- Leads warm air from a computer's heat sink to a grille in a drone's side. One duct serves each side.
- Datum: centre of the sink's underside, y toward the grille, z up.
- Sink: 52 mm wide, 70 mm long in y, 9 mm high. Eleven slots run along y at 3.6 mm pitch, open at the top, with floors at z = 1.5.
- A fan 40 mm square and 10 mm high stands on the sink's centre, turned by 45 degrees, and blows down into the slots.
- The grille's opening is 54 x 9 mm, centred on z = -0.1. Its back is at y = 78.3.
- Rain may enter at the grille and must not reach the sink.
- Room: z = -11 to 14. As far as y = 44 the computer's board and its screws reach up to z = -4.3, and from y = 71 a boss of the drone's shell hangs down to z = 8.9.
- Heat: 15 W in air of up to 40 °C.
- Needed: 200 a year.

Air that enters the slots must not escape upward beside the fan. So the duct begins as a roof: a 1.2 mm plate on top of the fins, 52 mm wide, cut out round the turned fan with 0.3 mm of play. Each duct covers its own half of the sink.

At the end of the fins the roof runs into a channel of 39.6 x 7.5 mm, which takes in all eleven slots. It widens to 54 x 9 mm at the grille, so the air slows on the way out. It ends at y = 78, 0.3 mm short of the grille's back.

The floor falls by about 6 mm over 43 mm toward the grille. Rain that gets in runs back out. Left open, the 0.3 mm gap at the grille would lie across this floor, and part of the water would drop through it into the drone. So the gap is filled with silicone along the floor and up both sides. The grille comes down past the duct's end with the drone's shell and would wipe off a bead laid before. The silicone therefore goes in afterwards, from outside, with a 1.5 mm needle through the grille's 4 mm slots. The bead is kept low, so that it doesn't dam the floor. Before the shell is lifted off again, the bead is cut through the same slots.

The channel changes width, height and level at once, and its roof has a slanted cut-out. Powder printing in PA12 makes that in one piece with 1.2 mm walls. It carries nothing but itself and is bedded on the sink with silicone.

The model, in build123d:

```python
"""Air duct. It roofs the fins beside the fan, and falls toward the grille, so that rain runs back out."""

from build123d import *

UP = (Align.CENTER, Align.CENTER, Align.MIN)
CUT = Mode.SUBTRACT
WALL = 2
BOARD_T = 1.6
BROW_W = 86
PAN_T = 1.2
BAFFLE_GAP = 3
TRAY_Z = 506
VISION_CHIP_H = 6
TRAY_STANDOFF = 6
SINK_PLAN = (52, 70)
SINK_H = 9
SINK_BASE = 1.5
SINK_PITCH = 3.6
SINK_WAYS = 11
FAN_W = 40
FAN_H = 10
FAN_TURN = 45
DUCT_WALL, DUCT_MOUTH, DUCT_MOUTH_Z = 1.2, (54, 9), 519.5  # two ducts lead the warm air out through grilles in the drone's sides


def outline(points, plane=Plane.XY):
    """A sketch through (u, v) or (u, v, corner radius)."""
    if sum(a[0] * b[1] - a[1] * b[0] for a, b in zip(points, [*points[1:], points[0]])) < 0:
        points = points[::-1]
    with BuildSketch(plane) as sketch:
        Polygon(*[p[:2] for p in points], align=None)
        for u, v, r in (p for p in points if len(p) > 2):
            fillet(sketch.vertices().sort_by_distance((u, v, 0))[0], r)
    return sketch.sketch


def block(xs, ys, zs, mode=Mode.ADD):
    with Locations(tuple((a + b) / 2 for a, b in (xs, ys, zs))):
        Box(*(abs(b - a) for a, b in (xs, ys, zs)), mode=mode)


def span(size, middle=0):
    return middle - size / 2, middle + size / 2


TROUGH_BACK = WALL + 1.5 + BAFFLE_GAP + PAN_T
FAN_SEAT = Pos(0, 0, SINK_H) * Rot(0, 0, FAN_TURN)
SINK_Z = TRAY_Z + TRAY_STANDOFF + BOARD_T + VISION_CHIP_H

start, end, (mouth_w, mouth_h) = SINK_PLAN[1] / 2 + 0.2, BROW_W - TROUGH_BACK - 0.3, DUCT_MOUTH  # the gap of 0.3 is filled with silicone once the grille is on
rows = [(start, SINK_WAYS * SINK_PITCH, SINK_H - SINK_BASE, (SINK_H + SINK_BASE) / 2), (end, mouth_w, mouth_h, DUCT_MOUTH_Z - SINK_Z)]

def sections(wall):
    return [outline([(sx * (w / 2 + wall), z + sz * (h / 2 + wall)) for sx, sz in ((-1, -1), (1, -1), (1, 1), (-1, 1))], Plane.XZ.offset(-y)) for y, w, h, z in rows]

with BuildPart() as duct:
    block(span(SINK_PLAN[0]), (0, start), (SINK_H, SINK_H + DUCT_WALL))
    with Locations(FAN_SEAT):
        Box(FAN_W + 0.6, FAN_W + 0.6, FAN_H, align=UP, mode=CUT)
    loft(sections(DUCT_WALL), ruled=True)
    loft(sections(0), ruled=True, mode=CUT)

result = duct.part
```
